Job: carry a conduit holder upright on top of a robot's forearm, where a Ø55 cable conduit arches over from the elbow. Datum: on the pad's face, midway across its width and 4 mm in from its edge on the holder's side; y toward the holder.
- Pad on the arm: 42 mm wide, from y −30 to y 4, with two M6 threads at x ±9, y −17.
- Holder: foot 30 × 40 mm, mounted on a vertical face at y 10. Its two M6 inserts are at x ±9, 61 mm above the pad.
- Screws on both faces must be reachable with a hex key.
- The conduit pulls and swings with each move of the arm.
- Wet, dusty surroundings with weld spatter.
- One per robot, 1,000 robots a year.

Two faces at right angles, each with two screws, call for one bent strip. It is 5 mm mild steel, laser cut with its holes and bent once, then zinc plated against the wet.

The strip is 36 mm wide: enough for the holder's 30 mm foot, and inside the 42 mm pad. The foot runs back to y −28, which leaves 11 mm from the screws to its edge. The leg is 73 mm high, 12 mm above the holder's screws, so the top 8 mm of the holder's 40 mm foot have nothing behind them.

An inner bend radius of 5 mm equals the thickness, and it puts the leg's outer face at y 10 as needed. The holder goes on that face. Its screws enter from the other side, over the open foot, so a key reaches all four.

The model, in build123d:

```python
"""Holder plate."""

import math
from dataclasses import dataclass, field
from functools import cache
from build123d import *

PITCH = {3: 0.5, 4: 0.7, 5: 0.8, 6: 1, 8: 1.25, 10: 1.5, 12: 1.75, 16: 2, 20: 2.5, 24: 3}
CLEARANCE = {3: 3.4, 4: 4.5, 5: 5.5, 6: 6.6, 8: 9, 10: 11, 12: 13.5, 16: 17.5, 24: 26}
WAYS = {"+X": (1, 0, 0), "-X": (-1, 0, 0), "+Y": (0, 1, 0), "-Y": (0, -1, 0), "+Z": (0, 0, 1), "-Z": (0, 0, -1)}
CUT = Mode.SUBTRACT


def spot(axis, u, v, h):
    """The point at h along an axis; (u, v) are the other two coordinates, in the order x, y, z."""
    return Vector({"X": (h, u, v), "Y": (u, h, v), "Z": (u, v, h)}[axis[-1]])


def polar(radius, angle, centre=(0, 0)):
    return centre[0] + radius * math.cos(math.radians(angle)), centre[1] + radius * math.sin(math.radians(angle))


def about(centre, points):
    return [(centre[0] + u, centre[1] + v) for u, v in points]


def contour(points):
    """A closed outline as (start, middle of an arc or None, end). A third number rounds that corner; a negative one chamfers it."""
    ends = []
    for before, here, after in zip([points[-1], *points], points, [*points[1:], points[0]]):
        p, size = Vector(here[:2]), here[2] if len(here) > 2 else 0
        a, b = (Vector(before[:2]) - p).normalized(), (Vector(after[:2]) - p).normalized()
        half = math.radians(a.get_angle(b)) / 2
        run = size / math.tan(half) if size > 0 else -size
        ends.append((p + a * run, p + (a + b).normalized() * (size / math.sin(half) - size) if size > 0 else None, p + b * run))
    parts = [part for here, after in zip(ends, [*ends[1:], ends[0]]) for part in (here, (here[2], None, after[0]))]
    return [part for part in parts if (part[0] - part[2]).length > 1e-6]


def sketch(points, place):
    """The face inside an outline; place(u, v) says where its points lie."""
    edges = [Edge.make_line(place(a.X, a.Y), place(b.X, b.Y)) if m is None else Edge.make_three_point_arc(*(place(p.X, p.Y) for p in (a, m, b))) for a, m, b in contour(points)]
    return Face(Wire(edges))


def prism(points, axis, low, high):
    return Solid.extrude(sketch(points, lambda u, v: spot(axis, u, v, low)), spot(axis, 0, 0, high - low))


def spun(profile, axis="Z", centre=(0, 0), first=0, angle=360):
    """A profile of (radius, height) revolved about an axis."""
    face = sketch(profile, lambda r, h: spot(axis, *polar(r, first, centre), h))
    return Solid.revolve(face, angle, Axis(spot(axis, *centre, 0), WAYS["-Y" if axis == "Y" else "+" + axis]))


def block(x, y, z, radius=0):
    """A box between limits, its upright edges rounded."""
    return prism([(x[0], y[0], radius), (x[1], y[0], radius), (x[1], y[1], radius), (x[0], y[1], radius)], "Z", *z)


@dataclass
class Holes:
    """Like holes that open toward `way` at `level`. d is the thread's size if tapped; sink is a counterbore (diameter, depth)."""
    way: str
    level: float
    points: list
    d: float
    depth: float
    tap: bool = False
    through: bool = False
    ream: bool = False
    sink: tuple = (0, 0)
    above: float = 0  # how far metal stands over the level beside a counterbore
    fine: float = 0  # the pitch of a fine thread
    frame: Location = field(default_factory=Location)

    @property
    def pitch(self):
        return self.fine or PITCH[self.d]

    def places(self, lift=0):
        """A place in each hole where a screw's head bears, with z pointing out of it."""
        out = Vector(WAYS[self.way])
        return [self.frame * Plane(spot(self.way, u, v, self.level) + out * (lift - self.sink[1]), z_dir=out).location for u, v in self.points]

    def solids(self):
        r, (wide, sunk) = self.d / 2, self.sink
        depth = self.depth - sunk
        mouth = [(0, sunk + self.above), (wide / 2, sunk + self.above), (wide / 2, 0), (r, 0)] if wide else [(0, self.above), (r, self.above)]
        core = (self.d - self.pitch) / 2 if self.tap else r
        deeper = depth + 2 * self.pitch if self.tap else depth + 1.5 * self.ream
        floor = [(0, -depth)] if self.through else [(core, -depth), (core, -deeper), (0, -deeper - 0.6 * core * (not self.ream))]
        one = spun(list(dict.fromkeys([*mouth, (r, -depth), *floor])))
        return [one.moved(at) for at in self.places()]

    def threads(self):
        return [{"male": False, "d": self.d, "pitch": self.pitch, "from": list(at.position), "to": list((at * Pos(0, 0, self.sink[1] - self.depth)).position)} for at in self.places()]


def machine(seats=(), holes=()):
    for seat in seats:
        add(seat.solid(), mode=CUT)
    for group in holes:
        add(group.solids(), mode=CUT)


def bolt_holes(way, level, points, size, depth, **more):
    return Holes(way, level, points, CLEARANCE[size], depth, through=True, **more)


PAD_SCREWS = [(-9, -17), (9, -17)]
HOLDER_SCREWS = [(-9, 0), (9, 0)]


def bend(thick, radius, length, leg):
    """A bend that starts at the origin of a flat that lies on z = 0, and its upright leg beyond y = radius; length runs along X."""
    section = [(0, 0), (radius + thick, 0, radius + thick), (radius + thick, leg), (radius, leg), (radius, thick, radius), (0, thick)]
    return prism(section, "X", *length)


ANGLE_THICK, ANGLE_HALF, ANGLE_FOOT, ANGLE_LEG, ANGLE_MIDDLE = 5, 18, 28, 73, 61
ANGLE_FOOT_HOLES = bolt_holes("+Z", ANGLE_THICK, PAD_SCREWS, 6, ANGLE_THICK)
ANGLE_LEG_HOLES = bolt_holes("-Y", ANGLE_THICK, about((0, ANGLE_MIDDLE), HOLDER_SCREWS), 6, ANGLE_THICK)


@cache
def make_holder_plate():
    with BuildPart() as plate:
        add(block((-ANGLE_HALF, ANGLE_HALF), (-ANGLE_FOOT, 0), (0, ANGLE_THICK)))
        add(bend(ANGLE_THICK, ANGLE_THICK, (-ANGLE_HALF, ANGLE_HALF), ANGLE_LEG))
        machine(holes=[ANGLE_FOOT_HOLES, ANGLE_LEG_HOLES])
    return plate.part


result = make_holder_plate()
```
